Needed: the upright arm of a floor-standing paint robot, 300 a year. Heights are from the shoulder axis, widths from the middle plane.
- Foot: iron hub face at 262 mm, 290 mm wide; M12 threads 100 mm either side and 40 and 110 mm fore and aft; 10 mm dowels 110 mm either side.
- Top: elbow axis at 1,000 mm. The forearm's ears are 200 mm wide over all and swing 95° between the arm's sides.
- The elbow's steel shaft and sleeve have 50.04 mm journals, to be held tight up to 80 K of warming. Their 84 mm flanges seat 131 mm either side, with four M6 on a 72 mm circle.
- A 35 mm push rod, 44 mm right of the middle and 81 to 120 mm behind the line from shoulder to elbow, and two 19 mm conduits run inside.
- Fitters must reach the foot bolts and cable clamps.
- Peak bending 4,000 N m. Low weight matters.

Rod and conduits have to run inside, so the arm is a hollow box, sand cast in A356 over one core. It is 290 mm wide and about 310 deep, with 8 mm side walls. A 216 × 408 mm window in front lets hands and spanners in. Beside it I count only the two side walls, and they still see just 4,000 N m/186,000 mm³ = 22 MPa.

The foot is a 30 mm flange, with seats milled for hardened washers, since bolt heads would sink into the aluminium. Face, holes and seats are cut in one set-up, with the arm on end.

At the top the box opens into a fork 216 mm wide inside, 8 mm clear of each ear. Its bores are 50 mm, so the journals are 0.04 mm tight. Aluminium outgrows steel by about 0.0005 mm per kelvin at that size, so the grip lasts to roughly 80 K.

The part in build123d (millimetres):

```python
"""Vertical arm."""

import math
from collections import namedtuple
from functools import cache
from build123d import *

ARM_LENGTH = 1000
DRAFT, STOCK, LEAD_IN = 1.2, 2.5, 0.5
SLOPE = math.tan(math.radians(DRAFT))
THREAD_PITCH = {3: 0.5, 4: 0.7, 5: 0.8, 6: 1, 8: 1.25, 10: 1.5, 12: 1.75, 16: 2, 20: 1.5, 24: 2}
TAP_DRILL = {3: 2.5, 4: 3.3, 5: 4.2, 6: 5, 8: 6.8, 10: 8.5, 12: 10.2, 16: 14, 20: 18.5, 24: 22}
CLEARANCE = {3: 3.4, 4: 4.5, 5: 5.5, 6: 6.6, 8: 9, 10: 11, 12: 13.5, 16: 18}
COUNTERBORE = {5: 10, 6: 11, 8: 15, 10: 18, 12: 20}
ZERO_3_R = 47
ARM_HALF = 145
ARM_DEEP = 155
ARM_WALL = 8
HUB_TOP = 262
ARM_FLANGE = 292
DRAIN_HALF = 16
ARM_SEAT = ARM_FLANGE - STOCK  # under the washers of the hub bolts
ARM_MOUTH = 781
ARM_KNEE = 862
TIP_R = 64
FORK_HALF = 108
JOURNAL_D = 50
JOURNAL_SEAT = 131
ELBOW_FLANGE_D = 84
ELBOW_FLANGE_BOLTS = 72
UP, DOWN = Location(), Rot(180, 0, 0)
RIGHT, LEFT = Location(Plane.YZ), Location(Plane(origin=(0, 0, 0), x_dir=(0, -1, 0), z_dir=(-1, 0, 0)))
FRONT, REAR = Location(Plane.XZ), Location(Plane(origin=(0, 0, 0), x_dir=(-1, 0, 0), z_dir=(0, 1, 0)))
SIDE = {1: RIGHT, -1: LEFT}


def up(z):
    return Pos(0, 0, z)


def spin(angle):
    return Rot(0, 0, angle)


def polar(r, angle):
    return r * math.cos(math.radians(angle)), r * math.sin(math.radians(angle))


def bolt_circle(face, d, count, start=0):
    return [face * spin(start + 360 * k / count) * Pos(d / 2, 0, 0) for k in range(count)]


def spots(face, points):
    return [face * Pos(x, y, 0) for x, y in points]


def both(points):
    """Points and their mirror images."""
    return [(side * x, y) for x, y in points for side in (1, -1)]


def belt(circles, at=UP, inset=0):
    """The face inside a line laid anticlockwise round circles (x, y, r); a negative r is a hollow corner."""
    circles = [(Vector(x, y), r - inset) for x, y, r in circles]
    normals, edges = [], []
    for (a, ra), (b, rb) in zip(circles, circles[1:] + circles[:1]):
        normals.append(math.degrees(math.atan2((b - a).Y, (b - a).X) - math.acos((ra - rb) / (b - a).length)))
    for k, (c, r) in enumerate(circles):
        first, last, (after, r_after) = normals[k - 1], normals[k], circles[(k + 1) % len(circles)]
        sweep = (last - first) % 360 - (360 if r < 0 else 0)
        edges.append(Edge.make_three_point_arc(*(c + Vector(polar(r, first + sweep * t)) for t in (0, 0.5, 1))))
        edges.append(Edge.make_line(c + Vector(polar(r, last)), after + Vector(polar(r_after, last))))
    return at * Face(Wire(edges))


def corners(points):
    """The circles that round an anticlockwise polygon of corners (x, y, r)."""
    circles = []
    for k, (x, y, r) in enumerate(points):
        here = Vector(x, y)
        a, b = ((Vector(*points[i % len(points)][:2]) - here).normalized() for i in (k - 1, k + 1))
        centre = here + (a + b).normalized() * (r / math.sin(math.acos(a.dot(b)) / 2))
        circles.append((centre.X, centre.Y, math.copysign(r, b.cross(a).Z)))
    return circles


def oblong(x0, x1, y0, y1, r):
    return corners([(x0, y0, r), (x1, y0, r), (x1, y1, r), (x0, y1, r)])


def drafted(circles, at, *levels, parting=0, inset=0, slope=SLOPE):
    """Sections for a loft that narrows away from the parting."""
    return [belt(circles, at * up(z), inset + abs(z - parting) * slope) for z in levels]


def polygon(points, at=UP):
    return at * Face(Wire.make_polygon([(x, y, 0) for x, y in points]))


def edges_in(part, at):
    """The edges that lie in a plane."""
    plane = Plane(at)
    return [e for e in part.edges() if all(abs(plane.to_local_coords(e @ t).Z) < 1e-3 for t in (0, 0.3, 0.6))]


Flat = namedtuple("Flat", "name at length width over", defaults=[6])
Bore = namedtuple("Bore", "name at d depth over island fit", defaults=[0, 0, False])
Holes = namedtuple("Holes", "name at d depth tap thread ream bore sunk over countersink", defaults=[0, 0, False, 0, 0, 0, 0])
Rebate = namedtuple("Rebate", "name at land depth over")  # all round the outside of a land
Slot = namedtuple("Slot", "name at length d over")  # the track of a cutter along x


def tapped(name, at, size, thread, through=False):
    return Holes(name, at, TAP_DRILL[size], thread + (5 if through else 3) * THREAD_PITCH[size], size, thread + 2.5 * THREAD_PITCH[size] * through)


def clear(name, at, size, depth, sunk=0, over=0):
    return Holes(name, at, CLEARANCE[size], depth + 1, bore=COUNTERBORE[size] if sunk or over else 0, sunk=sunk, over=over)


def reamed(name, at, d, depth):
    return Holes(name, at, d, depth, ream=True)


def tools_of(cut):
    """The metal that a machined feature takes away."""
    if isinstance(cut, Flat):
        return [cut.at * Pos(-cut.length / 2, -cut.width / 2, 0) * Solid.make_box(cut.length, cut.width, cut.over)]
    if isinstance(cut, Slot):
        return [cut.at * Solid.extrude(belt([(side * cut.length / 2, 0, cut.d / 2) for side in SIDE]), (0, 0, cut.over))]
    if isinstance(cut, Rebate):
        normal = cut.at.z_axis.direction
        return [Solid.extrude(Pos(normal * -cut.depth) * (cut.at * disc(1000) - cut.land).face(), normal * (cut.depth + cut.over))]
    if isinstance(cut, Bore):
        r, inner, lead = cut.d / 2, cut.island / 2, LEAD_IN * cut.fit
        wall = [(r, -lead), (r + lead, 0), (r + lead, cut.over)] if not inner else [(r, cut.over)]
        hub = [(inner - lead, cut.over), (inner - lead, 0), (inner, -lead)] if inner else [(0, cut.over)]
        points, places = [(inner, -cut.depth), (r, -cut.depth), *wall, *hub], [cut.at]
    else:
        r, places = cut.d / 2, cut.at
        points = [(0, -cut.depth), (r, -cut.depth)]
        if cut.tap:
            points, r = points + [(r, -cut.thread), (cut.tap / 2, -cut.thread)], cut.tap / 2
        if cut.bore:
            points, r = points + [(r, -cut.sunk), (cut.bore / 2, -cut.sunk)], cut.bore / 2
        if cut.countersink:
            points, r = points + [(r, r - cut.countersink / 2), (cut.countersink / 2, 0)], cut.countersink / 2
        points += [(r, cut.over), (0, cut.over)]
    tool = Solid.revolve(polygon(dict.fromkeys(points), FRONT), 360, Axis.Z)
    return [at * tool for at in places]


def machine(cuts):
    for cut in cuts:
        add(tools_of(cut), mode=Mode.SUBTRACT, clean=False)


ARM_THROAT = oblong(-78, 78, -104, 144, 10)  # the way for rod and cables
ARM_SIDE = [(-ARM_DEEP, HUB_TOP, 5), (ARM_DEEP - 3, HUB_TOP, 5), (ARM_DEEP - 28, ARM_KNEE - 8, 30), (0, ARM_LENGTH, TIP_R + 3), (15 - ARM_DEEP, ARM_MOUTH - 4, 20)]
ARM_WINDOW = oblong(-108, 108, 330, 738, 24)


@cache
def arm_skin():
    with BuildPart() as skin:
        loft(drafted(ARM_SIDE, RIGHT, -ARM_HALF, 0, ARM_HALF), ruled=True)
        for side in (1, -1):  # bevels beside the front cover
            extrude(polygon([(side * (ARM_HALF - 11), -ARM_DEEP - 10), (side * (ARM_HALF + 5), -ARM_DEEP - 10), (side * (ARM_HALF + 5), 46 - ARM_DEEP)]), ARM_LENGTH, dir=(0, 0, 1), mode=Mode.SUBTRACT)
    return skin.part


@cache
def arm_room():
    inner, top = ARM_HALF - ARM_WALL, ARM_LENGTH + 80
    with BuildPart() as room:
        extrude(belt(corners([(-118, -142, 6), (118, -142, 6), (inner, -118, 6), (inner, 146, 10), (-inner, 146, 10), (-inner, -118, 6)]), up(ARM_FLANGE)), ARM_MOUTH + 20 - ARM_FLANGE)
        fillet(edges_in(room, up(ARM_FLANGE)), 4)
        fork = [(inner, ARM_MOUTH, 8), (inner, 895, 12), (FORK_HALF, 935, 12), (FORK_HALF, top, 4)]
        extrude(belt(corners(fork + [(-x, z, r) for x, z, r in fork[::-1]]), FRONT), ARM_DEEP + 12, both=True)
        extrude(belt(ARM_THROAT, up(HUB_TOP - 15)), 60)
        extrude(belt(oblong(-DRAIN_HALF, DRAIN_HALF, 130, ARM_DEEP + 12, 2), up(HUB_TOP - 15)), 21)  # a drain at the rear
        extrude(belt(ARM_WINDOW, FRONT * up(130)), 40)
    return room.part


def disc(r, x=0):
    return Pos(x, 0) * Face(Wire.make_circle(r))


def on_side(side, x, points):
    return [Pos(side * x, y, z) * SIDE[side] for y, z in points]


ARM_BOLTS, ARM_DOWELS = both([(100, y) for y in (-110, -40, 40, 110)]), [(110, 0), (-110, 0)]
ARM_FRONT = FRONT * up(ARM_DEEP)
FRONT_SCREWS = both([(126, z) for z in (336, 469, 602, 735)] + [(86, 311), (86, 757)])
SIDE_SCREWS = [(-103, 783), (-62, 827), (-102, 672), (-67, 645), (128, 847), (46, 1020), (122, 690)]
SIDE_SLOT = (-11, 883)
ELBOW = up(ARM_LENGTH) * RIGHT
SHAFT_SCREWS = bolt_circle(UP, ELBOW_FLANGE_BOLTS, 4, 45)
ARM_CUTS = dict(
    foot=Flat("hub face", up(HUB_TOP) * DOWN, 300, 326),
    bolts=clear("hub bolts", spots(up(HUB_TOP) * DOWN, ARM_BOLTS), 12, ARM_FLANGE - HUB_TOP),
    **{f"seat{side}": Slot("washer seats", Pos(side * 64, 2, ARM_SEAT) * spin(90), 160, 125, 6) for side in SIDE},  # back-faced through the throat
    dowels=reamed("hub dowels", spots(up(HUB_TOP) * DOWN, ARM_DOWELS), 10, 16),
    front=Flat("cover seat", ARM_FRONT * Pos(0, 528, 0) * spin(90), 560, 290),
    cover=tapped("front cover", spots(ARM_FRONT, FRONT_SCREWS), 6, 13, True),
    right_well=Bore("locknut well", ELBOW * up(ARM_HALF), ELBOW_FLANGE_D + 2, ARM_HALF - JOURNAL_SEAT),
    right_bore=Bore("sleeve bore", ELBOW * up(JOURNAL_SEAT), JOURNAL_D, JOURNAL_SEAT - FORK_HALF + 1, fit=True),
    sleeve=tapped("sleeve flange", [ELBOW * up(JOURNAL_SEAT) * at for at in SHAFT_SCREWS], 6, 14),
    right_cover=tapped("right cover", on_side(1, ARM_HALF, SIDE_SCREWS), 6, ARM_WALL, True),
    left_well=Bore("flange well", ELBOW * DOWN * up(ARM_HALF), ELBOW_FLANGE_D + 2, ARM_HALF - JOURNAL_SEAT),
    left_bore=Bore("shaft bore", ELBOW * DOWN * up(JOURNAL_SEAT), JOURNAL_D, JOURNAL_SEAT - FORK_HALF + 1, fit=True),
    shaft=tapped("shaft flange", [ELBOW * up(-JOURNAL_SEAT) * at * DOWN for at in SHAFT_SCREWS], 6, 13),
    left_cover=tapped("left cover", on_side(-1, ARM_HALF, SIDE_SCREWS), 6, ARM_WALL, True),
    guides=tapped("paint hose guides", spots(REAR * up(ARM_DEEP + 1), both([(80, 360), (80, 535), (80, 710)])), 10, 11, True),
    zero=reamed("gauge hole, axis 3", on_side(-1, ARM_HALF, [(0, ARM_LENGTH - ZERO_3_R)]), 6, ARM_HALF - FORK_HALF + 2),
    fork=tapped("paint hose clip, plugged", [ELBOW * spin(158.2) * Pos(TIP_R + 0.5, 12, -124) * RIGHT * Rot(DRAFT, 0, 0)], 6, 14)._replace(countersink=13.8),
    sight=Holes("sight holes", [at for side in SIDE for at in on_side(side, ARM_HALF, [SIDE_SLOT])], 18, ARM_WALL + 1))

with BuildPart() as arm:
    add(arm_skin())
    add(arm_room(), mode=Mode.SUBTRACT)
    machine(ARM_CUTS.values())

result = arm.part
```
